The bottom of a robot's box, 390 mm wide and 450 mm long outside, lies on a steel frame and carries a 14 kg battery drawer. From its centre (x right, y rearward, in mm), M6 frame bolts pass at (±155, 177.5) and (±108, -110), and M8 castor bolts at (±25, 102.5) and (±25, 177.5). Posts 25 mm square stand at (±173.5, ±203.5), partly above the frame's tubes. The drawer's runner is held at x ±80, y -170, 0 and 130, and its M5 thumb screws come down at (±73, 199). Motor leads need 14 mm grommets at (±152, -80). The frame's earth screw at (-107, 177.5) must be reached from above. Electrical units have 3.5 mm screws at (-139 ±20, 45 ±92), (130 ±28, 22), (128, 102 ±52), (-131, 180 ±24) and (±134, -160 ±30). Ten a year.

Strength doesn't set the thickness: 14 kg on a span of about 210 mm stresses a 15 mm board by well under 1 MPa. The fastenings do. The units' screws want 12 mm of wood without coming out underneath, and the thumb screws' nuts sink 8 mm deep. So I take 15 mm plywood, routed to 390 x 450 mm and painted.

Screws for the posts and the runner come from below in countersunk holes. The corner heads overlap the frame's tubes, so a raised head would lift the board off its frame. These countersinks are cut first, and then the board is turned over for everything else. Bolts get 6.6 and 9 mm clearance holes. A 26 mm well around the earth screw leaves room for its cable lug and a socket. The fourteen pilots for the units are 2.5 mm across and blind, so the underside stays closed.

The model, in build123d:

```python
"""Floor."""

from build123d import *

SIDES = (-1, 1)  # left, right


def corners(x, y):
    return [(sx * x, sy * y) for sx in SIDES for sy in SIDES]


def moved(at, spots):
    return [(at[0] + x, at[1] + y) for x, y in spots]


CLEAR = {3: 3.4, 3.5: 4, 4: 4.5, 5: 5.5, 6: 6.6, 8: 9, 10: 10.5}
PILOT = {2.9: 2, 3: 2, 3.5: 2.5, 4: 2.8}
UNIT_PILOT_DEPTH = 12
BOX_W = 390
BOX_D = 450
WALL_T = 9
FLOOR_T = 15
BATTEN = 25
MIDDLE_Y = -110  # the cross member behind the drives
IN_X, IN_Y = BOX_W / 2 - WALL_T, BOX_D / 2 - WALL_T
BATTENS = corners(IN_X - BATTEN / 2, IN_Y - BATTEN / 2)
TEE_NUT_D = 6.5
CASTOR_Y = 140
CASTOR_HOLE_X = 25
CASTOR_HOLE_Y = 37.5
CASTOR_BOLTS = [(x, CASTOR_Y + y) for x, y in corners(CASTOR_HOLE_X, CASTOR_HOLE_Y)]
MIDDLE_BOLTS, REAR_BOLTS = [(s * 108, MIDDLE_Y) for s in SIDES], [(s * 155, CASTOR_Y + CASTOR_HOLE_Y) for s in SIDES]
FLOOR_BOLTS = REAR_BOLTS + MIDDLE_BOLTS
EARTH_AT, EARTH_WELL_D = (-107, CASTOR_Y + CASTOR_HOLE_Y), 26  # the frame's earth screw, reached through the floor
CASE_FACE = -30
CASE_T = 26
WORM_Z = CASE_FACE - CASE_T / 2
BATTERY_Y = 50
WING_SCREWS = [(s * 73, 149) for s in SIDES]
RUNNER_SCREWS = [(s * 80, y) for s in SIDES for y in (-170, 0, 130)]
INVERTER_AT = (-139, 45)
INVERTER_FEET = corners(20, 92)
MAINS_FUSE_AT, MAINS_FUSE_FEET = (INVERTER_AT[0] + 8, 180), [(0, -24), (0, 24)]
CONTACTOR_AT, CONTACTOR_FEET = (130, 22), [(-28, 0), (28, 0)]
BLOCK_AT, BLOCK_FEET = (128, 102), [(0, -52), (0, 52)]
DRIVERS_AT, DRIVER_FEET = [(s * 134, -160) for s in SIDES], [(0, -30), (0, 30)]
GROMMETS = [(s * (BOX_W / 2 + WORM_Z), -80) for s in SIDES]
GROMMET_D = 14
FLOOR_UNIT_SCREWS = [*moved(INVERTER_AT, INVERTER_FEET), *moved(CONTACTOR_AT, CONTACTOR_FEET), *moved(BLOCK_AT, BLOCK_FEET),
                     *moved(MAINS_FUSE_AT, MAINS_FUSE_FEET), *(spot for at in DRIVERS_AT for spot in moved(at, DRIVER_FEET))]
DRAWER_SCREWS = moved((0, BATTERY_Y), WING_SCREWS)


def block(w, l, z0, z1, at=((0, 0),), mode=Mode.ADD):
    """Upright blocks from z0 to z1."""
    with Locations(*[(x, y, (z0 + z1) / 2) for x, y in at]):
        Box(w, l, z1 - z0, mode=mode)


def holes(d, at, z, depth=None, up=True):
    """Holes drilled into the face at z, which looks up or down."""
    with Locations(*[Location((x, y, z), (0 if up else 180, 0, 0)) for x, y in at]):
        Hole(d / 2, depth)


def countersunk(screw, at, z, up=True):
    """Clearance holes for countersunk wood screws."""
    with Locations(*[Location((x, y, z), (0 if up else 180, 0, 0)) for x, y in at]):
        CounterSinkHole(CLEAR[screw] / 2, screw, counter_sink_angle=90)


with BuildPart() as floor:
    block(BOX_W, BOX_D, 0, FLOOR_T)
    countersunk(4, BATTENS, 0, up=False)
    countersunk(3, RUNNER_SCREWS, 0, up=False)
    holes(CLEAR[8], CASTOR_BOLTS, FLOOR_T)
    holes(CLEAR[6], FLOOR_BOLTS, FLOOR_T)
    holes(TEE_NUT_D, DRAWER_SCREWS, FLOOR_T)
    holes(GROMMET_D, GROMMETS, FLOOR_T)
    holes(EARTH_WELL_D, [EARTH_AT], FLOOR_T)
    holes(PILOT[3.5], FLOOR_UNIT_SCREWS, FLOOR_T, UNIT_PILOT_DEPTH)

result = floor.part
```
